Folding propeller blades swing on bolts that must be held at both ends. The hub holds the lower ends; design the piece that holds the upper ones. Positions count from the rotor's axis.

- Two 8 mm shoulder bolts at ±47 mm along the propeller; their 13 mm heads bear on top of the piece. It fills the last 3 mm of each shoulder.
- It lies on the hub's middle block, 26 mm wide and 59 mm long, under four M4 screws at ±7.5 mm across and ±10 mm along.
- Each blade pulls outward with about 3 kN at 3900 rpm, half of it at this end of the bolt.
- A spring under each end pushes up with 157 N.
- It spins in the open, so it should be light and balanced.
- 1800 a year.

The two blades pull in opposite directions, so the piece is mainly a tie between two bolts, with 1.5 kN in it. Milled 6061-T6 gives round, well-placed holes and good balance.

The plate is 3 mm thick, as the shoulders ask, and 24 mm wide at the bolts. Beside an 8.1 mm hole there remain 15.9 x 3 = 48 mm², so the stress is 31 MPa. Between screws and bolts the plate narrows to about 19 mm to save weight; with its rib it has about 72 mm² there, or 21 MPa.

The ends overhang the hub's block by 17.5 mm to the bolts, where springs and blades bend them. A rib 6 mm wide and 2.5 mm high runs along the middle and stiffens the start of each overhang. It ends at ±38 mm, 2.5 mm short of the bolt heads, and passes between the M4 screws. The outline is the same on both sides of the axis, which keeps the balance.

The model, in OpenSCAD:

```openscad
/* Cap plate. */

$fn = 96;

BOTH = [1, -1];
CLEAR_M4 = 4.5;  // ISO 273 medium
PIN_D = 8;
PIVOT_R = 47;
PLATE_T = 3;
PLATE_R = 12;
PLATE_WAIST = [36, 26, 16];
PLATE_RIB = [6, 76, 2.5];  // rib between the blade bolts: width, length, height
HUB_BOLTS = [for (a = BOTH) for (b = BOTH) [a * 7.5, b * 10]];
eps = 0.01;

// One rounded end and the side that follows it; the other half is the same, turned by 180 degrees
HALF_PLAN = concat(
    [for (a = [0 : 360 / $fn : 180]) [PLATE_R * cos(a), PIVOT_R + PLATE_R * sin(a)]],
    [
        [-PLATE_R, PLATE_WAIST[0]],
        [-PLATE_R + 3, PLATE_WAIST[1]],
        [-PLATE_R, PLATE_WAIST[2]],
        [-PLATE_R, -PLATE_WAIST[2]],
        [-PLATE_R + 3, -PLATE_WAIST[1]],
        [-PLATE_R, -PLATE_WAIST[0]]
    ]
);

module cap_plate_plan() {
    // outer corners of the waists R6, inner corners R10
    offset(r = 6) offset(delta = -6)
        offset(r = -10) offset(delta = 10)
            polygon(concat(HALF_PLAN, [for (p = HALF_PLAN) -p]));
}

module cap_plate_rib() {
    hull()
        for (s = BOTH)
            translate([0, s * (PLATE_RIB[1] - PLATE_RIB[0]) / 2])
                circle(d = PLATE_RIB[0]);
}

module drill(at, d) {
    translate([at[0], at[1], -eps])
        cylinder(d = d, h = PLATE_T + 2 * eps);
}

difference() {
    union() {
        linear_extrude(PLATE_T) cap_plate_plan();
        linear_extrude(PLATE_T + PLATE_RIB[2]) cap_plate_rib();
    }
    for (s = BOTH) drill([0, s * PIVOT_R], PIN_D + 0.1);
    for (p = HUB_BOLTS) drill(p, CLEAR_M4);
}
```
